Two plates, one against each face of a circuit breaker's middle pole, carry its switching mechanism in gaps 1.6 mm wide; 200,000 are needed a year. In mm from the lever's pivot, towards the line end and outwards, each seats a lever foot of 2.5 radius, slid in sideways, across the poles, and pulled inwards with 101 N, and holds pivot pins with 2.4 ends at (21.5, 22), (-21, 1) and (-31.5, 18) and 3 mm tie pins at (-16.7, -7.3) and (29.9, 12). It stops the lever's leg, in its plane, with flanks from (1.5, 1.7) to (6.5, 26) and (-1.5, 1.7) to (-14.3, 21.5) when upright, at 21.7° towards the line end and 6.5° back, against 150 N on the handle 61.5 out, and stops the trip bar's blade, resting at -35 to -32.5 and 4 to 12 out, after 9.5° towards the line end about the third pin.

These pivots and stops depend on each other, so they are put into one flat plate of 1.5 mm DC01. The pivot holes are pierced in one stroke, which fixes their distances, and the plate is zinc plated.

The lever sits in an open notch. Its floor is a round seat of 2.6 mm radius, 0.1 more than the foot, and the spring pull keeps the foot there. The seat's mouth is 4.1 mm wide, less than the foot's 5 mm, so the foot goes in sideways. The notch's two flanks are the lever's own flanks at the ends of its swing, so they meet along their whole length. A 150 N push gives 150 × 61.5 / 26.8 = 344 N at the line end, 172 N a plate. Between the two stops the plate is narrowest under the seat, at 8.9 mm, and its strength there is to be tested.

A second notch holds the trip bar's blade. One edge is upright for rest, the other leans 9.5°, so the blade lies flat on both.

Holes are 2.5 mm for the pivot pins and 3.1 mm for the tie pins.

The model, in CadQuery:

```python
"""Side plate.

Y runs from the breaker's load end towards its line end, Z from its back outwards.
The lever's pivot, from which the brief measures, is at LEVER.
"""

import math

import cadquery as cq

PLAY = 0.1


def turn(point, angle):
    x, y = point
    c, s = math.cos(math.radians(angle)), math.sin(math.radians(angle))
    return cq.Vector(c * x - s * y, s * x + c * y)


TIES = [(53.8, 34.7), (100.4, 54)]
STEEL_T = 1.5
TENON_D = 2.5
DOWEL_D = 3
LEVER = cq.Vector(70.5, 42)
ON = -21.7
RESET = 6.5
LEVER_W = 13
LEVER_FOOT = 2.5
ON_FLANK, OFF_FLANK = [(1.5, 1.7), (LEVER_W / 2, 26)], [(-1.5, 1.7), (-14.3, 21.5)]
CRADLE = cq.Vector(92, 64)
LATCH = cq.Vector(49.5, 43)
BAR = cq.Vector(39, 60)
BAR_SWING = 9.5
BLADE_Y = (-3.5, -1)

side = cq.Workplane("YZ", origin=(-STEEL_T / 2, 0, 0))

rest, thrown = BAR.x + BLADE_Y[0], [BAR + turn((BLADE_Y[1], z), BAR_SWING) for z in (-4, -13)]  # stops of the trip bar
outline = [(45, 40.5), (51.5, 30.5), (89, 30.5), (89, 45.5), (103.8, 47), (103.8, 55), (94.5, 68),
           (80, 68), (60, 60), (52, 63.8), (32.5, 63.8), (32.5, 50), (rest, 50), (rest, thrown[0].y), *thrown, (45, 46)]

# corners with a radius of their own
nose = cq.selectors.NearestToPointSelector((0, 103.8, 55))
shoulders = (cq.selectors.NearestToPointSelector((0, 94.5, 68))
             + cq.selectors.NearestToPointSelector((0, 32.5, 63.8)))

plate = (
    side.polyline(outline).close().extrude(STEEL_T)
    .edges(cq.selectors.ParallelDirSelector(cq.Vector(1, 0, 0)) - nose - shoulders).fillet(0.8)
    .edges(nose).fillet(2)
    .edges(shoulders).fillet(3)
)

flanks = [LEVER + turn(p, ON) for p in reversed(ON_FLANK)] + [LEVER + turn(p, RESET) for p in OFF_FLANK]  # stops of the lever
flanks += [flanks[-1] + cq.Vector(-5, 10), flanks[0] + cq.Vector(2, 5)]
plate = plate.cut(side.polyline(flanks).close().extrude(STEEL_T))

plate = plate.cut(
    side.pushPoints([LEVER]).circle(LEVER_FOOT + PLAY)
    .pushPoints([CRADLE, LATCH, BAR]).circle(TENON_D / 2)
    .pushPoints(TIES).circle((DOWEL_D + PLAY) / 2)
    .extrude(STEEL_T)
)

result = plate
```
